Two round joints at the rear of a motor need a flat seal to IP65 against hosing and paper dust, one on each side of the resolver housing, so 6,000 are needed a year. In both joints metal stops hold the faces 0.8 mm apart; inside the seal lies a spigot of up to 91.9 mm diameter, the joint screws stand further in, on circles of 76 and 80 mm, and the narrowest face ends at 99.2 mm, at the bottom of its flutes. In the front joint the brake's three screws are sunk into the sealing face, in counterbores of 9.5 mm on a circle of 86 mm, which reach out to 95.5 mm.

One ring serves both joints if it suits the tighter limits of each: 92 mm inside, so that it slips over the larger spigot and is centred by it, and 99 mm outside, so that no flute uncovers its edge. That leaves a band 3.5 mm wide, but only (99 − 95.5) / 2 = 1.75 mm outside each of the three counterbores in the front joint. The seal is unbroken there and squeezed as much, but half as wide, so that face must be free of nicks outside the counterbores. The joint screws are inside the ring, and the heads of the brake's screws lie 0.5 mm below the face, partly under it, so it needs no holes.

At 1 mm thick it is squeezed by 20 % when the metal stops meet. The stops set that figure, not the fitter's torque, so a workshop can refit the joint and get the same squeeze.

NBR sheet cut on a steel-rule die is the plain way to make a flat ring with no moulded section.

The part in FreeCAD (millimetres):

```python
"""Cover gasket."""

import FreeCAD as App
import Part
from FreeCAD import Vector

GASKET = 1
CAN_REGISTER = 92
CAN_GASKET_D = 99

gasket = Part.makeCylinder(CAN_GASKET_D / 2, GASKET).cut(
    Part.makeCylinder(CAN_REGISTER / 2, GASKET)
)

result = gasket
Part.show(result)
```
